The cap closes the output side of a robot's elbow and shoulder drives. Depths count from the output face.

- The housing, 66 mm across, ends at 9 mm. On a 30 mm radius it has six M3 threads from 30°, two M2.5 threads at 0 and 180°, and 3 mm dowels at ±120° that stand out past the cap.
- A crossed roller bearing, 55 mm outside, stands 1 mm out of the housing. Its outer ring must be clamped, pinched by 0.03 mm, through a shim, 48 to 54.5 mm across and nominally 0.3 mm thick. The room for the shim scatters from 0.12 to 0.54 mm, so it is measured in each drive, and the shim is taken 0.03 mm thicker, from strip of 0.15 to 0.6 mm. The inner ring, up to 40.5 mm, turns.
- The output's neck, 35 mm, needs a lip seal, 35 x 42 x 4, to keep the grease in.
- The arm link has a 46 mm bore in a 5 mm lip, which seats at 6 mm. Its M3 screws pass through to the housing.
- Tilting moment from the arm: about 60 N m at the shoulder's peak torque.
- The closed drive must hold together on the bench.
- 200 a year.

Seal, bearing and link must share one axis, so the cap is turned from 6061, with the holes drilled afterwards.

Its flange is 66 mm across and 3 mm thick, and fills the gap between housing and link. A 45.95 mm pilot rises 5 mm from it and centres the drive in the link's lip.

Underneath, a 55.03 mm recess fits over the bearing's protruding ring and centres the cap. Its floor lies nominally 0.27 mm above the ring, where a 0.3 mm shim is pinched by 0.03. A fixed shim would be 0.24 mm loose in the widest room, so each drive gets its shim by measurement. Inside 48 mm the floor steps back to 0.6 mm, clear of the turning ring.

The seal is pressed into a 42 mm bore from the front, against a ledge 1.9 mm thick.

Six 3.4 mm holes pass the link's screws, which carry the tilt: 4 x 60 / (6 x 0.06) = 670 N at most on one. Two 3.2 mm holes clear the dowels. Two countersunk M2.5 screws keep the drive closed until it is mounted.

CAD program (build123d, mm):

```python
"""Small seal cap."""

import math
from types import SimpleNamespace as Sizes
from build123d import *

Z = Vector(0, 0, 1)
CLEARANCE = {2: 2.4, 2.5: 2.9, 3: 3.4, 4: 4.5, 5: 5.5, 6: 6.6}
SUNK_HEAD = 2.24  # ISO 10642: head over thread diameter
PLAY = 0.05  # comes off a spigot's diameter
DOWEL_SLIP = 0.05
BOND_GAP = 0.03
LEAD_IN = 0.4
LIP, LIP_GAP, CAP_FLANGE, NECK, SEAL_WIDTH = 5, 1, 3, 8, 4
MOUNT_FACE = -LIP - LIP_GAP
REAR = 13
SHIELD_FLANGE = 2
SHIELD_LAND = 3
BOARD = 1.2
OUTPUT_PLATE = 3.5
OUTPUT_SPIGOT = 1.5
CAGE = 1.2
CAGE_GAP = 0.3
ROW_GAP = 0.4
SHIM = Sizes(thickness=0.3, pinch=0.03, width=3.5, relief=0.6)
ROTOR_CUP = Sizes(rim=1.5, web=2.5, collar=0.8, ledge=1.5, gap=1)  # the magnet ring's seat; gap: the air at both ends
WAVE_SPRING = Sizes(fitted=1, free=2, width=2, newtons=40)
ENCODER = Sizes(thickness=1.5, track=4.5, between=2, gap=0.5, room=0.6, lip=0.4, step=0.5, hub=0.8, head=Vector(4, 4, 0.9))
BOARD_SEAT = Sizes(r=22.5, boss=6, height=0.4, dowel=2, dowel_x=-6, dowel_length=4)  # the driver board lies on two bosses
LEG_SOCKET = Sizes(name="Large drive socket", size=Vector(16, 20, 8.4), mouth=8, amps=30)  # XT60 contacts, 3.5 mm
ARM_SOCKET = Sizes(name="Drive socket", size=Vector(10, 15, 5.6), mouth=5, amps=15)  # XT30 contacts, 2 mm
TUBE_WALL = 0.5
LINER_WALL = 0.5
LEAD_GROOVE = Sizes(width=11, depth=3.4, corner=2.1)  # along a large drive's outside, for a flat lead


def drive_sizes(**given):
    s = Sizes(**given)
    s.dowel_hole, s.key_hole = s.dowel + DOWEL_SLIP * (len(s.dowel_angles) > 1), s.key + DOWEL_SLIP
    s.gear_top = -NECK - s.bearing[2]
    s.flange_back = s.gear_top + OUTPUT_SPIGOT
    s.planet_top = s.flange_back - OUTPUT_PLATE - CAGE_GAP - CAGE
    s.row_split = s.planet_top - s.faces[1] - ROW_GAP / 2
    s.planet_bottom = s.planet_top - sum(s.faces) - ROW_GAP
    s.web_top = round(s.planet_bottom - CAGE - CAGE_GAP, 2)
    s.web_bottom = s.web_top - s.rotor_bearing[2] - 1
    s.sun, s.planet = (s.module * teeth for teeth in s.teeth)
    s.cage_r = (s.sun + s.planet) / 2 + 2.5
    s.stack_top = s.web_bottom - ROTOR_CUP.collar
    s.stack_bottom = s.stack_top - s.stack
    s.end = REAR - s.length
    s.spring_seat = s.end + 0.5
    s.rear_bearing = s.spring_seat + WAVE_SPRING.fitted
    s.rear_shoulder = s.rear_bearing + s.rotor_bearing[2]
    s.cup_back = s.rear_shoulder + 0.5
    s.pad_top = s.end - SHIELD_FLANGE - SHIELD_LAND
    s.board_top = s.pad_top - BOARD_SEAT.height
    s.board_back = s.board_top - BOARD
    s.track_face = s.board_top + ENCODER.head.Z + ENCODER.gap
    s.tail = s.track_face + ENCODER.thickness + ENCODER.room
    s.ring_seat, s.ring_stop = s.rotor_bearing[0] - 2 * ENCODER.step, s.rear_bearing - 0.3
    s.output_track = s.tube / 2 + 0.5 + ENCODER.track / 2
    s.rotor_track = s.output_track + ENCODER.track + ENCODER.between
    s.pocket = 2 * s.rotor_track + ENCODER.track + 2
    s.liner = s.tube - 2 * TUBE_WALL
    s.bore = s.liner - 2 * LINER_WALL
    s.stator_od, s.cover_bore, s.rear_r = s.od - 12, s.od - 13, s.od / 2 - 3
    s.lead_r, s.socket_x = (s.board - s.lead) / 2 - 2, -(s.board - s.socket.size.X) / 2 + 1.5
    return s


LARGE = drive_sizes(name="Large", od=107, length=74, bearing=(70, 86, 8), neck=75, seal=82, pilot=86, mount=(4, 8, 49), out=(5, 8, 29), spigot=30,
                    dowel=6, dowel_reach=(6, 4), dowel_angles=(0, 90, 270), key=5, key_length=16, key_angle=34, cap_angle=90,
                    faces=(6.5, 7.1), module=1.25, teeth=(22, 18), planets=5, nose=16.5, peg=5, peg_r=32.5, peg_length=3, rotor_bearing=(17, 26, 5), rotor=(74, 66), stack=18, turns=3,
                    tube=13, board=88, rear_screws=6, lead=6, socket=LEG_SOCKET)
SMALL = drive_sizes(name="Small", od=66, length=61.5, bearing=(30, 55, 10), neck=35, seal=42, pilot=46, mount=(3, 6, 30), out=(4, 6, 11.5), spigot=12,
                    dowel=3, dowel_reach=(5, 3), dowel_angles=(0,), key=3, key_length=12, key_angle=120, cap_angle=0,
                    faces=(3.4, 3.7), module=0.6, teeth=(25, 29), planets=4, nose=11.5, peg=3, peg_r=21.5, peg_length=2, rotor_bearing=(12, 21, 5), rotor=(38, 32), stack=10, turns=2,
                    tube=8, board=52, rear_screws=4, lead=4, socket=ARM_SOCKET)


def polar(r, degrees):
    return r * math.cos(math.radians(degrees)), r * math.sin(math.radians(degrees))


def outline(*corners):
    """A face through corners (x, y); a third number rounds the corner, or chamfers it if negative."""
    edges, ends = [], []
    for k, corner in enumerate(corners):
        p, size = Vector(corner[:2]), corner[2] if len(corner) > 2 else 0
        a, b = ((Vector(corners[(k + step) % len(corners)][:2]) - p).normalized() for step in (-1, 1))
        half = math.radians(a.get_angle(b)) / 2
        back = size / math.tan(half) if size > 0 else -size
        ends.append((p + a * back, p + b * back, p + (a + b).normalized() * (size / math.sin(half) - size) if size > 0 else None))
    for (start, end, middle), following in zip(ends, ends[1:] + ends[:1]):
        if middle is not None:
            edges.append(Edge.make_three_point_arc(start, middle, end))
        edges += [Edge.make_line(u, v) for u, v in ((start, start if middle is not None else end), (end, following[0])) if (u - v).length > 1e-6]
    return Face(Wire(edges))


def box(x0, x1, y0, y1, corner=0):
    return outline((x0, y0, corner), (x1, y0, corner), (x1, y1, corner), (x0, y1, corner))


def prism(face, plane, start, end, mode=Mode.ADD):
    extrude(plane.offset(start) * face, amount=end - start, dir=plane.z_dir, mode=mode)


def upright(face, z0, z1, mode=Mode.ADD):
    """A plan (x, y), extruded along z."""
    prism(face, Plane.XY, z0, z1, mode)


def turned(*corners, on=Plane.XY, mode=Mode.ADD):
    """A half section (r, z), revolved about the plane's normal."""
    revolve(on.location * (Plane.XZ * outline(*corners)), Axis(on.origin, on.z_dir), mode=mode)


def holes(points, way, *section):
    """Cuts a half section (r, depth) in from each point; way looks out of the metal."""
    tool = Solid.revolve(Plane.XZ * outline((0, -section[0][1]), *[(r, -depth) for r, depth in section], *([(0, -section[-1][1])] if section[-1][0] else [])), 360, Axis.Z)
    add([Plane(p, z_dir=way).location * tool for p in points], mode=Mode.SUBTRACT)


def drill(points, way, d, depth):
    holes(points, way, (d / 2, 0), (d / 2, depth))


def sink(points, way, d, depth):
    """Clearance and countersink for ISO 10642."""
    head, shank = SUNK_HEAD * d / 2, CLEARANCE[d] / 2
    holes(points, way, (head, 0), (shank, head - shank), (shank, depth))


def circle_of(count, r, z=0, on=Plane.XY, start=None):
    """Evenly spaced points, half a step off the plane's x unless a start is given."""
    return [on.from_local_coords((*polar(r, (180 / count if start is None else start) + 360 * k / count), z)) for k in range(count)]


def keys(s, z, on=Plane.XY):
    return [on.from_local_coords((*polar(s.mount[2], side * s.key_angle), z)) for side in (-1, 1)]


def cap_screws(s, z):
    return circle_of(2, s.mount[2], z, start=s.cap_angle)


def lead_groove(s, depth=LEAD_GROOVE.depth, corner=0):
    if s is LARGE:
        upright(box(-s.od, depth - s.od / 2, -LEAD_GROOVE.width / 2, LEAD_GROOVE.width / 2, corner), -s.length, 0, Mode.SUBTRACT)


s = SMALL

bottom, bore, pilot, seal_floor = MOUNT_FACE - CAP_FLANGE, s.neck / 2 + 1.5, (s.pilot - PLAY) / 2, -LIP_GAP - 0.5 - SEAL_WIDTH
recess, clamp = (s.bearing[1] + BOND_GAP) / 2, SHIM.thickness - SHIM.pinch - NECK
land, relief = s.bearing[1] / 2 - SHIM.width, SHIM.relief - NECK
with BuildPart() as part:
    turned((s.seal / 2, -LIP_GAP, -0.3), (pilot, -LIP_GAP, -LEAD_IN), (pilot, MOUNT_FACE), (s.od / 2, MOUNT_FACE), (s.od / 2, bottom), (recess, bottom, -0.3),
           (recess, clamp), (land, clamp), (land, relief), (bore, relief), (bore, seal_floor), (s.seal / 2, seal_floor))
    lead_groove(s, corner=LEAD_GROOVE.corner)
    drill(circle_of(*s.mount[1:], MOUNT_FACE), Z, CLEARANCE[s.mount[0]], CAP_FLANGE)
    drill(keys(s, MOUNT_FACE), Z, s.key + 0.2, CAP_FLANGE)
    sink(cap_screws(s, MOUNT_FACE), Z, 2.5, CAP_FLANGE)

result = part.part
```
